Design the cover over a servo motor's encoder; it also carries the signal connector. We need 30,000 a year. Coolant splashes it, and the closed joint must meet IP67.

z = 0 is the flat ring that it seats on, positive rearward. The ring has a bore 78 mm across and 3.3 deep for centring, and an O-ring 81 × 1.5 in its face. Four M3 screws at (24, 40) mm and its quarter turns find their threads 9 mm in front of the seat, 7.5 mm deep.

Inside are a 59 mm circuit board, its plug up to z 19, and a loop of wires up to z 23. The room ends at z 27, where the motor's length of 195 mm is used up.

The connector's square flange is 23 mm wide with M2.5 holes 18 mm square. It faces sideways, to +y: centre at x −16.5, z 15, seat 42 mm from the axis. Its body behind the flange is 13 mm across. A gasket, 0.5 mm thick when pressed, seals the flange on its seat.

A thin closed shell with a side port suits die casting in A380; the port takes a slide in the die.

The walls are 2.2 mm and the back stands at z 27, so the inside ends at 24.8, clear of the wires. A spigot 77.9 mm across and 3 long centres the cap with 0.1 mm of play. The flange beside it is turned flat for the O-ring.

The four lugs are 5 mm high. M3 × 20 screws then reach 6 mm into their threads without touching bottom.

The connector sits on a boss about 24 mm wide with a 15 mm bore, faced at 42 mm. Its M2.5 holes are blind, so no water can follow the screws. Of the two holes nearer the motor's axis, one would break through the curved shell and the other nearly so; a rib inside backs them.

The model, in CadQuery:

```python
"""Encoder cap.

z counts from the motor's mounting face, positive rearward: the seat, z = 0 in the brief, lies at BASE_BACK = 110.
"""

import math
import cadquery as cq

BRACKET_BACK = 101
BASE_BACK = 110
CAP_BACK = 137
STOCK = 0.5  # on faces that are machined
DRAFT = 1
CORE_DRAFT = 2
BARREL_R = 63
SLIP = 0.1  # play of the encoder's registers
REGISTER_H = 3
REGISTER_LEAD = 0.3
BASE_R = 44
LUG_OUT, LUG_NEAR, LUG_FAR, LUG_BACK = 44.8, 13, 28.5, 115
CAP_SCREW = (24, 40)
CAP_FLANGE_BACK = 113
CAP_R = (38.3, 37)  # at the flange and at the back
CAP_WALL = 2.2
PORT, PORT_X, PORT_Z, PORT_TOP = 23.5, -16.5, 125, 42
PORT_BLEND = 1.2
PORT_BORE = 15
CAP_REGISTER_D = 78
SIGNAL_HOLES = 18


def polar(radius, angle):
    return radius * math.cos(math.radians(angle)), radius * math.sin(math.radians(angle))


def turned(point, angle):
    """A point of the XY plane, turned about the axis."""
    c, s = polar(1, angle)
    return point[0] * c - point[1] * s, point[0] * s + point[1] * c


def lean(depth, angle=DRAFT):
    return depth * math.tan(math.radians(angle))


SIDES = (0, 90, 180, 270)
CAP_SCREWS = [turned(CAP_SCREW, a) for a in SIDES]
PORT_FACE = cq.Plane(origin=(PORT_X, PORT_TOP, PORT_Z), xDir=(1, 0, 0), normal=(0, 1, 0))


def level(z):
    return cq.Workplane("XY", origin=(0, 0, z))


def turn(corners):
    """A round piece from the corners (radius, z) of its half section."""
    return cq.Workplane("XZ").polyline(corners).close().revolve(360, (0, 0, 0), (0, 1, 0))


def room(path):
    """What lies between a bore's path and the axis."""
    return turn([(0, path[0][1]), *path, (0, path[-1][1])])


def lug_outline(inner=30):
    """One of the four lugs that take the cap's screws."""
    corners = [(0, inner), (LUG_FAR, inner - 8), (LUG_FAR, LUG_OUT), (LUG_NEAR, LUG_OUT), (LUG_NEAR - 7, LUG_OUT - 4)]
    return (
        cq.Sketch()
        .polygon([*corners, corners[0]])
        .vertices(cq.selectors.NearestToPointSelector((LUG_FAR, LUG_OUT, 0)))
        .fillet(2.5)
        .reset()
        .vertices(cq.selectors.NearestToPointSelector((LUG_NEAR, LUG_OUT, 0)))
        .fillet(2)
        .reset()
    )


def tapped_hole(d, pitch, depth, drilled):
    """A blind tapped hole that goes down from the origin."""
    core = (d - pitch) / 2
    return turn([(0, 0), (d / 2, 0), (d / 2, -depth), (core, -depth), (core, -drilled), (0, -drilled - lean(core, 20))])


M25_BLIND = (2.5, 0.45, 6, 7.2)
CAP_FRONT = BASE_BACK - REGISTER_H
CAP_SPIGOT = [((CAP_REGISTER_D - SLIP) / 2 - REGISTER_LEAD, CAP_FRONT), ((CAP_REGISTER_D - SLIP) / 2, CAP_FRONT + REGISTER_LEAD), ((CAP_REGISTER_D - SLIP) / 2, BASE_BACK)]


def port_slide(out=2):
    """The tapered bore under the encoder's receptacle"""
    return (
        cq.Workplane(PORT_FACE)
        .workplane(offset=out)
        .circle(PORT_BORE / 2 + lean(out, CORE_DRAFT))
        .extrude(-18 - out, taper=CORE_DRAFT)
    )


def cap_body():
    """The outside as cast; the die parts at the back of the flange."""
    z = CAP_FLANGE_BACK
    body = room([(CAP_REGISTER_D / 2 + 0.4, CAP_FRONT - STOCK), (CAP_REGISTER_D / 2 + 0.6, BASE_BACK), (CAP_R[0], BASE_BACK), (CAP_R[0], z), (CAP_R[1], CAP_BACK)])
    # boss of the receptacle
    boss = (
        level(z)
        .center(PORT_X, PORT_TOP + 0.8 - 26 / 2)
        .rect(PORT + 0.8, 26)
        .extrude(CAP_BACK - z, taper=DRAFT)
    )
    body = (
        body.union(boss)
        .edges()
        .filter(lambda e: e.BoundingBox().zlen > (CAP_BACK - z) / 2 and 1 < e.Center().y < PORT_TOP - 1)
        .fillet(PORT_BLEND)
    )
    body = body.edges(">Z").filter(lambda e: e.Center().y < PORT_TOP - 1).fillet(1)
    # the cap's flange: a ring and four lugs
    body = body.union(level(z).circle(BASE_R).extrude(BASE_BACK - STOCK - z, taper=DRAFT))
    rim = level(z).placeSketch(lug_outline()).extrude(BASE_BACK - STOCK - z, taper=DRAFT)
    lug = level(z).placeSketch(lug_outline()).extrude(LUG_BACK - z, taper=3)
    for side in SIDES:
        body = body.union(rim.rotate((0, 0, 0), (0, 0, 1), side))
    for side in SIDES:
        body = body.union(lug.rotate((0, 0, 0), (0, 0, 1), side))
    return body


def cap_core():
    """The room inside, with a rib that backs the two inner screws of the receptacle"""
    core = (
        room([(CAP_R[0] - CAP_WALL + 0.3, CAP_FRONT - 1), (CAP_R[1] - CAP_WALL, CAP_BACK - CAP_WALL)])
        .faces(">Z")
        .edges()
        .fillet(1.5)
    )
    rib = (
        level(CAP_BACK)
        .center(PORT_X + SIGNAL_HOLES / 2, 36)
        .rect(6.5, 8)
        .extrude(CAP_FLANGE_BACK - 1 - CAP_BACK, taper=DRAFT)
    )
    return core.cut(rib)


m25 = tapped_hole(*M25_BLIND).val()
cap = (
    cap_body()
    .cut(cap_core())
    .cut(port_slide())
    .cut(turn([(0, CAP_FRONT), *CAP_SPIGOT, (BARREL_R, BASE_BACK), (BARREL_R, BRACKET_BACK), (0, BRACKET_BACK)]))
    .cut(cq.Workplane(PORT_FACE).rect(PORT + 2, CAP_BACK - CAP_FLANGE_BACK).extrude(2))
    .cut(level(BASE_BACK).pushPoints(CAP_SCREWS).circle(3.4 / 2).extrude(6))
    .cut(
        cq.Workplane(PORT_FACE)
        .rarray(SIGNAL_HOLES, SIGNAL_HOLES, 2, 2)
        .eachpoint(lambda loc: m25.moved(loc), True)
    )
)

result = cap
```
